- Joins the lower end of a tubular stay to the threaded rod of the actuator that pushes and pulls it.
- Datum: the tube's end face. Tube: mild steel, 44.45 mm outside, 2.5 mm wall.
- Rod: an M16 stud on the tube's axis. Its shoulder lies 25 mm outside the tube's end, and its tip 13 mm inside.
- A lock nut 8 mm thick goes on the stud, between the shoulder and this piece.
- The stay's length is set on this thread when the machine is built, so some thread must stay free for adjustment.
- Load: 5,000 N along the axis, both ways.
- 200 a year.

The piece is a threaded plug for a tube. It is turned from S235 bar, which welds well to the tube, then drilled and tapped M16 right through.

A spigot 39.1 mm in diameter and 15 mm long enters the 39.45 mm bore and centres the thread before welding. A collar, 44 mm in diameter and 10 mm thick, sits against the tube's end and carries the weld. At the tube wall the load meets π × 42 × 2.5 = 330 mm², or 15 MPa.

The collar's thickness also sets the adjustment: 25 − 10 − 8 = 7 mm of stud stays free between the lock nut and the shoulder. Collar and spigot give 25 mm of thread, of which the stud fills 23 mm, well over its own diameter. The nut then jams against the collar's flat face.

CAD program (OpenSCAD, mm):

```openscad
// Stay foot.

$fn = 96;

STAY_COLLAR = [44, 10];
STAY_SPIGOT = [39.1, 15];

// A spigot that is welded into the stay tube, whose end lies at z = 0.
module stay_end(bore, top) {
    r = STAY_SPIGOT[0] / 2;
    depth = STAY_SPIGOT[1];
    rotate_extrude()
        polygon([
            [bore / 2, -depth],
            [r - 1, -depth],
            [r, 1 - depth],
            [r, 0],
            [STAY_COLLAR[0] / 2, 0],
            [top[0] / 2, top[1]],
            [bore / 2, top[1]]
        ]);
}

module stay_foot() {
    stay_end(16, STAY_COLLAR);
}

stay_foot();
```
